Players switch on and charge an outdoor ball feeder at a small window in its rear wall. This part fills the window from behind and carries a rocker switch (cut-out 19.2 x 12.9 mm, bezel 21 x 15), a charge socket with an M8 thread and a 10 mm flange, and a 5 mm lamp, all wired to it on the bench before it goes in. From the window's middle: the opening is 43 x 25 mm with 2 mm corners, in a wall 2.3 mm thick, and 2.9 mm screws come from outside at x ±25.5. Behind the wall there is room 61 mm wide, and 16 mm above and below the middle. It must take thumb pressure and the pull of a plug. Annual quantity: 10,000.

Wiring on the bench means that all three components must sit on one loose plate, and that their bezels must fit through the window. Switch and socket lie side by side, with the lamp above the socket.

The plate is ASA for the sun, injection moulded, 59 by 30 mm and 2 mm thick. It bears on the back of the wall, so a thumb's push goes into the two screws and a plug's pull into the wall itself. A lip 2 mm high stands in the window with 0.2 mm of play all round; it centres the plate and closes the gap.

Two bosses, 7 mm deep behind the plate, give the thread-forming screws their length. All openings run straight through, so a two-plate mould without slides makes the part.

The part in CadQuery (millimetres):

```python
"""Switch plate. It carries switch, charge socket and lamp, which are wired on the bench; its lip stands in the window of the feeder's rear wall."""

from math import radians, tan
import cadquery as cq

DRAFT_DEG = 0.6
DRAFT = tan(radians(DRAFT_DEG))
WINDOW = (43, 25)
SWITCH_PLATE, PLATE_SCREW_PITCH, PLATE_BOSS_H, PLATE_LIP, WINDOW_PLAY = (59, 30, 2), 51, 7, 1.2, 0.2
SWITCH_XY, JACK_XY, LAMP_XY = (8, 0), (-11.5, -4), (-11.5, 7.5)
SWITCH_HOLE, JACK_HOLE, LAMP_HOLE = (19.2, 12.9), 8.2, 5.1  # KCD1 rocker, M8 barrel socket, 5 mm lamp
SMALL_PILOT = 2.3
SMALL_BOSS = 6


def turned(corners):
    """The solid that (r, z) corners sweep about Z."""
    return cq.Workplane("XZ").polyline(corners).close().revolve(360, (0, 0, 0), (0, 1, 0))


def post(d, tip, root):
    """A round boss or core pin, d across at the height of its tip and drafted toward its root."""
    return turned([(0, tip), (d / 2, tip), (d / 2 + abs(root - tip) * DRAFT, root), (0, root)])


def pilot_hole(d, mouth, floor):
    """The cored hole for a thread-forming screw that comes from below, with its lead-in."""
    return turned([(0, mouth - 1), (d / 2 + 0.5, mouth - 1), (d / 2 + 0.5, mouth), (d / 2 + 0.05, mouth + 0.6), (d / 2 - 0.1, floor), (0, floor)])


PLATE_FIXINGS = [(side * PLATE_SCREW_PITCH / 2, 0, 0) for side in (1, -1)]

w, h, t = SWITCH_PLATE
lip_w, lip_h = [size - 2 * WINDOW_PLAY for size in WINDOW]

lip = (
    cq.Workplane("XY")
    .rect(lip_w, lip_h)
    .extrude(t)
    .edges("|Z")
    .fillet(2)
    .faces(">Z")
    .edges()
    .chamfer(0.4)
)
lip_opening = (
    cq.Workplane("XY")
    .rect(lip_w - 2 * PLATE_LIP, lip_h - 2 * PLATE_LIP)
    .extrude(t)
    .edges("|Z")
    .fillet(1)
)

plate = (
    cq.Workplane("XY")
    .rect(w, h)
    .extrude(-t)
    .edges("|Z")
    .fillet(3)
    .union(lip.cut(lip_opening))
)

boss = post(SMALL_BOSS, -t - PLATE_BOSS_H, -1)
pilot = pilot_hole(SMALL_PILOT, 0, t + PLATE_BOSS_H).rotate((0, 0, 0), (1, 0, 0), 180)
for fixing in PLATE_FIXINGS:
    plate = plate.union(boss.translate(fixing)).cut(pilot.translate(fixing))

openings = cq.Workplane("XY").center(*SWITCH_XY).rect(*SWITCH_HOLE).extrude(-t)
plate = plate.cut(openings)
for middle, d in ((JACK_XY, JACK_HOLE), (LAMP_XY, LAMP_HOLE)):
    plate = plate.cut(cq.Workplane("XY").center(*middle).circle(d / 2).extrude(-t))

result = plate
```
